- 400 a year, one for each end of an indoor carrier.
- It holds a rubber safety edge round the end of the shell. The edge snaps over a T: a neck 2 mm deep and 10 mm high, then a head 3 mm deep and 14 mm high. The edge's maker stocks rail of this section.
- Datum: the carrier's middle in plan. The shell's face is a U: sides at x = ±210, end at y = -330, corner radius 50 mm.
- M4 screws come from inside the 1.5 mm shell, at the rail's mid height: at x = -120, 0 and 120 on the end, and at y = -140 and -250 on each side.
- The edge's lead passes inward at x = 156, in a bush for a 6 mm hole.
- The edge's closed ends are at y = -122 and must cover the rail.
- The carrier pushes with about 330 N at most.

The safety edge dictates the section, and its maker sells it in lengths, so a die of our own would buy nothing. The stock 6063-T6 rail is bent flat against the shell: one U with two quarter turns of 50 mm radius on its inner face. At 5 mm deep, its outer fibres stretch by about 2.5 / 52.5 = 5%, which this alloy takes with care.

The ends stop at y = -125, so the rubber reaches 3 mm past them. Continuous contact with the shell carries the 330 N, and the screws only hold the rail on.

Seven holes for M4 threads go through the full 5 mm. They are drilled and tapped in a jig after bending, because holes made in the straight length would wander along the shell with every small error in the bends. The 6 mm hole for the lead lies at x = 156, just inside the straight run, which ends at 160.

The part in FreeCAD (millimetres):

```python
"""Bumper rail."""

import FreeCAD as App
import Part
from FreeCAD import Vector

width, length, corner_r = 420, 660, 50
bumper_y = 122
rail_stem, rail_head = (2, 10), (3, 14)  # depth and height of the edge maker's stock T rail
rail_end = -bumper_y - 3
rail_screws_x, rail_screws_y = (-120, 0, 120), (140, 250)
lead_x, lead_hole = 156, 6  # the safety edge's lead passes through rail and cover


def holes(points, d, direction, depth=1000):
    """Round holes, depth to each side of the points."""
    return [Part.makeCylinder(d / 2, 2 * depth, p - direction * depth, direction) for p in points]


def nose(out, height):
    """A plate that fills the nose up to rail_end, out from the shell's face."""
    x, y = width / 2 + out, -length / 2 - out
    plate = Part.makeBox(2 * x, rail_end - y, height, Vector(-x, y, -height / 2))
    corners = [
        e for e in plate.Edges
        if abs(e.CenterOfMass.y - y) < 1e-4 and abs(e.CenterOfMass.z) < 1e-4
    ]
    return plate.makeFillet(corner_r + out, corners)


def wrap(start, depth, height):
    """A band round the nose, from start to start + depth out from the shell's face."""
    return nose(start + depth, height).cut(nose(start, height))


def make_bumper_rail():
    (stem, low), (head, high) = rail_stem, rail_head
    rail = wrap(0, stem, low).fuse(wrap(stem, head, high)).removeSplitter()
    cutters = holes([Vector(x, 0, 0) for x in rail_screws_x], 4, Vector(0, 1, 0))
    cutters += holes([Vector(0, -y, 0) for y in rail_screws_y], 4, Vector(1, 0, 0))
    cutters += holes([Vector(lead_x, 0, 0)], lead_hole, Vector(0, 1, 0))
    return rail.cut(cutters)


result = make_bumper_rail()
Part.show(result)
```
